Design the link that ties the left shoulder pad of a tool-carrying backpack to its metal back plate. Take the centre of the plate's slot as datum: the slot is 30 mm wide and 9 mm high, its edge rounded to 1.5 mm on the wearer's side. Outside it sits a toggle, 35 × 23 × 5 mm, with a 3.2 mm bar in a window 27 mm long. Staff must be able to push the toggle through end first and move it to another slot without tools. Behind the plate, whose top edge is 48 mm above the datum, there is 3 mm of room before the back pad's cover. The shoulder pad starts 65 mm above the datum, its outer face 8.5 mm off that cover, and soon curves over the shoulder. With the hip belt open the link carries up to 78 N. It works wet and dirty; 1,000 a year.

The link has to be flexible, strong when wet and thin enough for two layers in 3 mm. Polyester webbing of 25 × 1.5 mm fits exactly, and passes both the 27 mm window and the 30 mm slot. At 78 N it sees 78 / (25 × 1.5) = 2 MPa, so the seams matter more than the strap.

One end loops round the toggle's bar. Both legs enter the slot and turn upward over its rounded edge. The first 25 mm are left unsewn, so that the loop can be drawn out for the toggle to turn; the next 20 mm are for bar tacks through both legs and the back pad's cover.

The strap then ramps up onto the shoulder pad and follows its first curve for about 70 mm. That length is box-stitched to the pad's cover.

The webbing is hot-cut to length, which seals its ends, and folded as it is sewn.

The part in FreeCAD (millimetres):

```python
"""Left shoulder anchor, where it lies on the backpack: z is up and the wearer faces -x.
The origin is not the slot: the slot's centre, on the plate's outer face, is at (-43.5, -61.1, 413).
The strap is laid out for the right side, then mirrored to the left."""

import FreeCAD as App
import Part
from FreeCAD import Vector
from math import atan2, ceil, cos, degrees, radians, sin, tan

X, Y, Z = Vector(1, 0, 0), Vector(0, 1, 0), Vector(0, 0, 1)


def pos(x=0, y=0, z=0):
    return App.Placement(Vector(x, y, z), App.Rotation())


def rot(axis, angle):
    return App.Placement(Vector(0, 0, 0), App.Rotation(axis, angle))


PLATE_T = 2
CROWN_X, CROWN_HALF, HAT_DEPTH, HAT_SLOPE, WING_SWEEP = -26, 26, 11, 45, 15
SLOT_W = 9
SLOT_OUT = 25
SLOT_TOP = 447
SLOT_PITCH = 17
SLOT_USED = 2
SLOT_EDGE_R = 1.5
WEB_T, BAR_R, FOLD_R, LAP_GAP = 1.5, 1.6, 1.6, 0.05
CLOTH_GAP = 2 * WEB_T  # both legs of a toggle's loop lie between plate and cloth
TAPE_T = 0.5
TOGGLE_BAR = 2.5
LOOP_LAP = 20
SHOULDER_WEB_W = 25
ANCHOR_FREE, ANCHOR_RAMP, ANCHOR_END = 25, (46, 35, 3), 20
SHOULDER_LAYERS = {"cover": 1, "foam": 6, "lining": 1}  # from outside in
SHOULDER_PAD_START = 478
SHOULDER_BENDS = [(11, -78, 20, 8)]
WING_ROOT = (CROWN_X - HAT_DEPTH, CROWN_HALF + HAT_DEPTH / tan(radians(HAT_SLOPE)))
WING = App.Placement(
    Vector(*WING_ROOT, 0),
    App.Rotation(
        Vector(-sin(radians(WING_SWEEP)), cos(radians(WING_SWEEP)), 0),
        Z,
        Vector(cos(radians(WING_SWEEP)), sin(radians(WING_SWEEP)), 0),
        "ZXY",
    ),
)
CLOTH = WING * pos(0, 0, -PLATE_T - CLOTH_GAP)  # outer face of belt and pad
SHOULDER_SLOT = (SLOT_OUT, SLOT_TOP - SLOT_USED * SLOT_PITCH)
SHOULDER_PAD_T = sum(SHOULDER_LAYERS.values())


class Bend:
    """One bend of a flat blank: x runs along the blank, y across it and z through its thickness."""

    def __init__(self, before, thick, start, angle, radius, skew):
        self.before, self.angle, self.skew = before, angle, skew
        k = 0.38 if radius <= thick else 0.43 if radius <= 3 * thick else 0.5
        self.allowance = radians(abs(angle)) * (radius + k * thick)
        self.end = start * pos(self.allowance / cos(radians(skew)))
        self.line = start * rot(Z, skew)
        self.height = thick + radius if angle > 0 else -radius
        self.axis = before * self.line * pos(0, 0, self.height)

    def at(self, part):
        """Where the blank lies when this part of the bend is done."""
        return self.axis * rot(Y, -self.angle * part) * pos(-self.allowance * part, 0, -self.height) * self.line.inverse()

    def ruling(self, part):
        return self.line * pos(self.allowance * part)


class Run:
    """The way of a sheet or strap, from its start through its bends. tip is how far it has come in the flat."""

    def __init__(self, start, thick):
        self.start, self.thick, self.place, self.tip, self.bends = start, thick, start, pos(), []

    def here(self):
        return self.place * self.tip

    def straight(self, length):
        self.tip = self.tip * pos(length)
        return self

    def bend(self, straight, angle, radius, skew=0):
        self.straight(straight)
        self.bends.append(Bend(self.place, self.thick, self.tip, angle, radius, skew))
        self.place, self.tip = self.bends[-1].at(1), self.bends[-1].end
        return self

    def through(self, bends):
        for bend in bends:
            self.bend(*bend)
        return self

    def wrap(self, axis, angle):
        """Bends round the y axis of a bar, or of a bend in the layer below."""
        seen = self.here().inverse() * axis
        p, d = seen.Base, seen.Rotation.multVec(Y)
        up = p.z > self.thick / 2
        return self.bend(p.x - p.y * d.x / d.y, abs(angle) * (1 if up else -1), p.z - self.thick if up else -p.z, degrees(atan2(-d.x / d.y, 1)))

    def follow(self, bends):
        for bend in bends:
            self.wrap(bend.axis, bend.angle)
        return self

    def onto(self, face, radius):
        """Bends so that the underside comes to lie on that face."""
        seen = self.here().inverse() * face
        normal = seen.Rotation.multVec(Z)
        skew = atan2(normal.y / normal.x, 1)
        angle = atan2(-normal.x / cos(skew), normal.z)
        setback = (radius + self.thick * (angle > 0)) * tan(abs(angle) / 2) / cos(skew)
        return self.bend(seen.Base.dot(normal) / normal.x - setback, degrees(angle), radius, degrees(skew))


def across(ruling, width):
    """The two points where a ruling meets the edges of the flat strap."""
    p, d = ruling.Base, ruling.Rotation.multVec(Y)
    return [p + d * ((y - p.y) / d.y) for y in (-width / 2, width / 2)]


def outline(place, points):
    return Part.makePolygon([place.multVec(p) for p in points + points[:1]])


def drape(run, width):
    """The solids of a flat strap laid along its run: an extrusion for each straight, a revolve or loft for each bend."""
    up = Vector(0, 0, run.thick)

    def straight(place, first, last):
        face = Part.Face(outline(place, first + last[::-1]))
        return face.extrude(place.Rotation.multVec(up))

    solids, done = [], across(pos(), width)
    for bend in run.bends:
        solids.append(straight(bend.before, done, across(bend.ruling(0), width)))
        steps = max(4, ceil(abs(bend.angle) / 12), ceil(bend.allowance / 12))
        sections = []
        for part in (k / steps for k in range(steps + 1)):
            a, b = across(bend.ruling(part), width)
            sections.append(outline(bend.at(part), [a, b, b + up, a + up]))
        if abs(bend.skew) < 1e-6:
            direction = bend.axis.Rotation.multVec(Y) * (-1 if bend.angle > 0 else 1)
            solids.append(Part.Face(sections[0]).revolve(bend.axis.Base, direction, abs(bend.angle)))
        else:
            solids.append(Part.makeLoft(sections, True, False, False, 8))
        done = across(bend.ruling(1), width)
    return [*solids, straight(run.place, done, across(run.tip, width))]


SEATED = pos(SLOT_W / 2 - BAR_R - WEB_T)  # its strap draws a toggle to that side of the slot
SHOULDER_TOGGLE = WING * pos(*SHOULDER_SLOT) * rot(Z, 90) * SEATED


def anchored(toggle):
    """A strap whose end is looped round a toggle's bar. Both legs go in through the slot and turn the same way over its rounded edge.
    They are free of each other and of the cloth for ANCHOR_FREE; only the LOOP_LAP beyond that is bar-tacked, through both legs and the cover."""
    lap = ANCHOR_FREE + LOOP_LAP
    run = Run(toggle * pos(lap, 0, LAP_GAP - PLATE_T) * rot(Y, 180), WEB_T).bend(lap - BAR_R - WEB_T - SLOT_EDGE_R, -90, SLOT_EDGE_R)
    return run.wrap(toggle * pos(0, 0, TOGGLE_BAR), 180).onto(CLOTH, 2 * FOLD_R)


SHOULDER_PAD = Run(CLOTH * pos(SLOT_OUT, SHOULDER_PAD_START, TAPE_T) * rot(Z, 90), SHOULDER_PAD_T).through(SHOULDER_BENDS)
SHOULDER_ANCHOR = anchored(SHOULDER_TOGGLE).bend(*ANCHOR_RAMP).onto(SHOULDER_PAD.start * pos(0, 0, SHOULDER_PAD_T), ANCHOR_RAMP[2])
SHOULDER_ANCHOR.follow(SHOULDER_PAD.bends).straight(ANCHOR_END)

solids = drape(SHOULDER_ANCHOR, SHOULDER_WEB_W)
strap = solids[0].multiFuse(solids[1:]).removeSplitter()

result = strap.mirror(Vector(0, 0, 0), Y)
Part.show(result)
```
